By turning this part, a pool owner sets the suction at which water bypasses the cleaner. Heights count from the rim of the valve's upright branch. The branch has an outside thread of 66 by 4 mm that ends just below the rim, and lower down, at −27 mm, an O-ring 67.8 mm across with a 2 mm cord, there to keep the setting. Inside, a spring of 1.0 N/mm and 67 mm free length stands on a ledge at −40 mm and pushes up a poppet plate, 43 mm across and 2.5 thick, which needs a seat. Bypass must start at 15 kPa in the normal setting and at 25 kPa with the part screwed right down, and the open seat should pass at least 855 mm². Wet hands turn it, outdoors in chlorinated water. Production is 30,000 a year, in moulds that can't unscrew.

Seat and travel come from the spring. A seat of 39 mm has 1,195 mm², well over the 855 asked. At 15 kPa it needs 18 N, so 17.5 mm of compression, which puts the seat 12 mm above the rim. Three turns of 4 mm bring the roof down on the rim, for 30 N and 25 kPa.

The ring is a cap with a 4 mm roof and a skirt that makes it 46 mm high, enough to cover the O-ring in the normal setting. The bore's draft squeezes the cord by 13% there and by 21% screwed down. Further up, the skirt soon leaves the O-ring.

PP is tough enough for the thread to be stripped warm off its core by a stripper ring. I keep it to two turns, 1 mm deep with 30 degree flanks. Sixteen ribs on the outside give wet fingers a grip.

The model, in CadQuery:

```python
"""Valve ring. Its roof is the poppet's seat: screwed down, it loads the spring, and less water bypasses the cleaner. Its skirt drags on the O-ring, which keeps the setting.

Drawn in the normal setting. Z counts from the axis of the valve's main tube, so the branch's rim is at Z = 68."""

import math
import cadquery as cq

LEAD_IN = 0.5
THREAD_PITCH, THREAD_DEPTH, THREAD_LAND, THREAD_PLAY = 4, 1, 1.4, 0.15
THREAD_FLANK = math.tan(math.radians(30))
VALVE_WALL = 4
BRANCH_R = 32
BRANCH_TOP = 68
BRANCH_THREAD_FROM = 46.5
BRANCH_TURNS = 5
VALVE_TURNS = 3
DIAL_R, DIAL_H, DIAL_RIBS, DIAL_SEAT_R, DIAL_TURNS = 37, 46, 16, 19.5, 2
DIAL_DRAFT = math.tan(math.radians(0.7))
DIAL_SEAT_Z = BRANCH_TOP + VALVE_TURNS * THREAD_PITCH
DIAL_FROM = DIAL_SEAT_Z + VALVE_WALL - DIAL_H


def profile(*corners):
    """Half a section (radius, height), to be revolved about Z."""
    return cq.Workplane("XZ").polyline(corners).close()


def thread(root_r, crest_r, start, turns):
    """The turns of a right-hand ridge about Z, whose middle leaves +X at the height start. Its crest has draft."""
    sunk_r = root_r + math.copysign(0.3, root_r - crest_r)
    crest, foot = THREAD_LAND / 2, THREAD_LAND / 2 + abs(crest_r - sunk_r) * THREAD_FLANK
    helix = cq.Wire.makeHelix(THREAD_PITCH, THREAD_PITCH, crest_r, cq.Vector(0, 0, start))
    turn = profile(
        (sunk_r, start - foot), (crest_r + 0.04, start - crest), (crest_r, start + crest), (sunk_r, start + foot)
    ).sweep(cq.Workplane(obj=helix), isFrenet=True).val()
    return (
        cq.Workplane("XY")
        .pushPoints([(0, 0, k * THREAD_PITCH) for k in range(turns)])
        .eachpoint(lambda loc: turn.moved(loc))
    )


def cap_bore(male_r, floor, height, draft):
    """The radius of a drafted bore over an outside thread of radius male_r."""
    return male_r + THREAD_PLAY + (floor - height) * draft


def cap_thread(male_r, male_end, floor, turns, draft):
    """The ridge in such a bore, drawn up against the lower flanks of the outside thread's last turns."""
    first = male_end - turns * THREAD_PITCH
    root_r = cap_bore(male_r, floor, first - 3, draft)
    crest_r = root_r - THREAD_DEPTH
    return thread(root_r, crest_r, first - THREAD_LAND - (male_r - crest_r) * THREAD_FLANK - 0.05, turns)


top, male_r = DIAL_FROM + DIAL_H, BRANCH_R + THREAD_DEPTH
mouth_r = cap_bore(male_r, DIAL_SEAT_Z, DIAL_FROM, DIAL_DRAFT)

body = (
    profile((0, DIAL_FROM), (DIAL_R + 0.2, DIAL_FROM), (DIAL_R - 0.5, top), (0, top))
    .revolve(360, (0, 0, 0), (0, 1, 0))
    .faces(">Z").edges("%CIRCLE").fillet(2)
)
rib = cq.Solid.makeCone(1.7, 1, DIAL_H - 3)
ribs = (
    cq.Workplane("XY", origin=(0, 0, DIAL_FROM))
    .polarArray(DIAL_R - 0.4, 0, 360, DIAL_RIBS)
    .eachpoint(lambda loc: rib.moved(loc), useLocalCoordinates=True)
)
bore = profile(
    (0, DIAL_FROM), (mouth_r + LEAD_IN, DIAL_FROM), (mouth_r, DIAL_FROM + 1.2), (male_r + THREAD_PLAY, DIAL_SEAT_Z), (DIAL_SEAT_R, DIAL_SEAT_Z),
    (DIAL_SEAT_R + 0.1, top - 1.5), (DIAL_SEAT_R + 1.5, top), (0, top)
).revolve(360, (0, 0, 0), (0, 1, 0))

dial = (
    body.union(ribs)
    .cut(bore)
    .union(cap_thread(male_r, BRANCH_THREAD_FROM + BRANCH_TURNS * THREAD_PITCH, DIAL_SEAT_Z, DIAL_TURNS, DIAL_DRAFT))
)

result = dial
```
